A robot's camera head pans and tilts on two equal spindles, 80 a year, each bolted to a flat face (the datum) with a 14 mm centring hole and four M3 threads on a 25.6 mm circle. A housing turns round the spindle from 5 mm above the face upward, on bearings 15 x 24 x 5 mm at 5 to 10 and 16 to 21 mm; a gear with a 15 mm bore, 9.5 mm long, follows directly and must be held against 2 Nm by a 3 x 8 mm key and lengthwise by a 1 mm circlip. Six thin wires, about 4 mm as a bundle, run through the middle, and the head's weight bends the spindle with up to 5 Nm.

Everything stacks from the flange, so one turned part sets all the positions. A 35 mm flange, 4 mm thick, stands on the face with a 13.96 mm spigot in the centring hole. Its M3 screws are countersunk, because the housing passes only 1 mm above. An 18 mm shoulder, 1 mm high, touches the lower bearing's inner ring alone.

Above it the 15 mm journal carries bearings and gear, and the circlip's groove directly behind the gear keeps the whole stack together. A 9 mm bore gives the wires room to twist.

Bending is mild: 5,000 Nmm / 288 mm³ = 17 MPa beside the flange. The thin place is under the key, where 1.2 mm remains over the bore, so I use 7075 rather than a softer alloy.

The model, in CadQuery:

```python
"""Head spindle."""

import cadquery as cq

HEAD_GEAR_Z, HEAD_GEAR_L = 21, 9.5
KEY_DEPTH = 1.8  # DIN 6885: in the shaft

groove = HEAD_GEAR_Z + HEAD_GEAR_L
start, top = -2, groove + 2.5
edge = 0.3  # lead-in on the square edges

profile = [
    (4.5 + edge, start),
    (6.98 - edge, start), (6.98, start + edge),
    (6.98, 0),
    (17.5 - edge, 0), (17.5, edge),
    (17.5, 4 - edge), (17.5 - edge, 4),
    (9, 4),
    (9, 5 - edge), (9 - edge, 5),
    (7.5, 5), (7.5, HEAD_GEAR_Z),
    (7.49, HEAD_GEAR_Z), (7.49, groove - 0.1),
    (7.15, groove - 0.1), (7.15, groove + 1),
    (7.49, groove + 1),
    (7.49, top - edge), (7.49 - edge, top),
    (4.5 + edge, top), (4.5, top - edge),
    (4.5, start + edge),
]
spindle = cq.Workplane("XZ").polyline(profile).close().revolve(360, (0, 0, 0), (0, 1, 0))

# DIN 6885 seat on the +x side of a shaft along z
keyseat = (
    cq.Workplane("YZ", origin=(15 / 2 - KEY_DEPTH, 0, HEAD_GEAR_Z + 4.5))
    .slot2D(8, 3, 90)
    .extrude(3)
)
spindle = spindle.cut(keyseat)

# Clearance holes for ISO 10642 screws
spindle = (
    spindle.copyWorkplane(cq.Workplane("XY", origin=(0, 0, 4)))
    .polarArray(12.8, 45, 360, 4)
    .cskHole(3.4, 6.72, 90, depth=4)
)

result = spindle
```
